A carriage of about three tonnes is driven along a floor track by a pinion. Design the toothed rail that it runs on, in lengths that join without a break in the pitch.

- Pinion: spur, module 4, 20°, 45 teeth. Its axis is upright, 125 mm from the shoulder that backs the rack, and its teeth span 2.5 to 42.5 mm above the seat.
- Seat: a milled flat 23 mm wide in front of that shoulder, which is 5 mm high. The steel below is 20 mm thick.
- Two lengths fill a bed of 238 tooth pitches (2,990.8 mm).
- The carriage passes 53 mm above the seat.
- A sprung pin, 4 mm across with a 90° point, comes down 12 mm from the shoulder and must find a home mark at mid-length.
- Tooth force up to 9.1 kN, both ways, two shifts a day, in dust with a film of oil.
- 150 a year.

Pitch continuity fixes the length: 119 pitches, less 0.5 mm at each end. Both ends fall in the middle of a tooth gap, so no tooth is split at a joint.

The section is 39 mm square: 40 mm bright C45 bar, sawn, milled on all four sides and then toothed. With the force at a tooth's tip and 36.5 mm of contact, root bending is 9,100 × 9 / (36.5 × 9.77² / 6) = 141 MPa. C45 carries that, and its teeth can be induction-hardened against wear. The gaps are cut 0.15 mm wider than half a pitch for backlash.

Six M10 screws hold it from above, 12 mm from the back, where they land on the 23 mm seat. Their counterbores are 11 mm deep, which sinks the heads below the top. 9 mm of steel stays between counterbore and tooth root. A dimple of 4 mm at mid-length is the home mark.

The model, in build123d:

```python
"""Rack."""

import math
from dataclasses import dataclass
from build123d import *

X, Y, Z = Vector(1, 0, 0), Vector(0, 1, 0), Vector(0, 0, 1)
CUT = Mode.SUBTRACT
PITCH = {3: 0.5, 4: 0.7, 5: 0.8, 6: 1, 8: 1.25, 10: 1.5, 12: 1.75, 16: 2, 20: 2.5, 24: 3}
TAP_DRILL = {3: 2.5, 4: 3.3, 5: 4.2, 6: 5, 8: 6.8, 10: 8.5, 12: 10.2, 16: 14, 20: 17.5, 24: 21}
DRILL_POINT = 0.3
LEAD_SLOPE = math.tan(math.radians(30))


def facing(way, x=0, y=0, z=0, across=None):
    """The plane through a point that looks along way."""
    return Plane((x, y, z), x_dir=across or (Y if abs(way.X) > 0.9 else X), z_dir=way)


def square(x0, x1, y0, y1):
    return [(x0, y0), (x1, y0), (x1, y1), (x0, y1)]


@dataclass
class Holes:
    """Like holes in a face that looks out of the metal. kind: through, blind, flat, pocket, bore, ream, pin (reamed to the drill's point), tap, dowel (reamed through) or nut (tapped through). fine: the pitch of a fine thread."""
    face: Plane
    spots: list
    d: float
    depth: float
    kind: str = "through"
    fine: float = 0
    lead: float = 0

    @property
    def pitch(self):
        return self.fine or PITCH.get(self.d, 0)

    @property
    def core(self):
        return self.d - self.fine if self.fine else TAP_DRILL.get(self.d)

    def places(self, frame=Location(), lift=0):
        return [frame * self.face.location * Pos(u, v, lift) for u, v in self.spots]


def dimple(face):
    """A mastering mark."""
    return Holes(face, MIDDLE, 4, 0.6, "blind")


MIDDLE = [(0, 0)]
BACKLASH = 0.15
RACK_MODULE = 4
RACK_W = 39
RACK_TEETH = 119
BED_LENGTH = 2 * RACK_TEETH * math.pi * RACK_MODULE  # two racks, so that their pitch runs on from bed to bed
JOINT_GAP = 0.5
PIECE_HALF = BED_LENGTH / 4 - JOINT_GAP
RACK_HOLE_YS = [260 * (k - 2.5) for k in range(6)]
RACK_HOLES = [Holes(facing(Z, z=RACK_W), [(-12, y) for y in RACK_HOLE_YS], *size) for size in ((18, 11, "flat"), (11, RACK_W))]
RACK_MARK = dimple(facing(Z, -12, 0, RACK_W))


def outline(points, radius=0):
    area = sum(a[0] * b[1] - b[0] * a[1] for a, b in zip(points, [*points[1:], points[0]]))
    with BuildSketch() as shape:
        Polygon(*(points if area > 0 else points[::-1]), align=None)
        if radius:
            fillet(shape.vertices(), radius)
    return shape.sketch


def oblong(x0, x1, y0, y1, radius=0):
    return outline(square(x0, x1, y0, y1), radius)


def hole_profile(h):
    r = h.d / 2
    if h.kind in ("through", "dowel", "nut", "flat", "pocket", "bore"):
        return [(0, 0), *dict.fromkeys([(r + h.lead * LEAD_SLOPE, 0), (r, -h.lead)]), (r, -h.depth), (0, -h.depth)]
    d, end = {"tap": (h.core, h.depth + 2 * h.pitch), "ream": (h.d - 0.4, h.depth + 1), "blind": (h.d, h.depth), "pin": (h.d, h.depth)}[h.kind]
    return [(0, 0), (r, 0), *dict.fromkeys([(r, -h.depth), (d / 2, -h.depth), (d / 2, -end)]), (0, -end - DRILL_POINT * d)]


def drill(*patterns):
    tools = []
    for holes in patterns:
        bit = Solid.revolve(Face(Wire.make_polygon([(r, 0, z) for r, z in hole_profile(holes)])), 360, Axis.Z)
        tools += [bit.moved(place) for place in holes.places()]
    add(tools, mode=CUT)


m, pitch, slope = RACK_MODULE, math.pi * RACK_MODULE, math.tan(math.radians(20))
half = pitch / 4 + BACKLASH / 2
gap = outline([(-RACK_W - 1, -half - (m + 1) * slope), (2.25 * m - RACK_W, 1.25 * m * slope - half), (2.25 * m - RACK_W, half - 1.25 * m * slope), (-RACK_W - 1, half + (m + 1) * slope)])
with BuildPart() as piece:
    with BuildSketch():
        add(oblong(-RACK_W, 0, -PIECE_HALF, PIECE_HALF))
        with GridLocations(0, pitch, 1, RACK_TEETH + 1):
            add(gap, mode=CUT)
    extrude(amount=RACK_W)
    drill(*RACK_HOLES, RACK_MARK)

result = piece.part
```
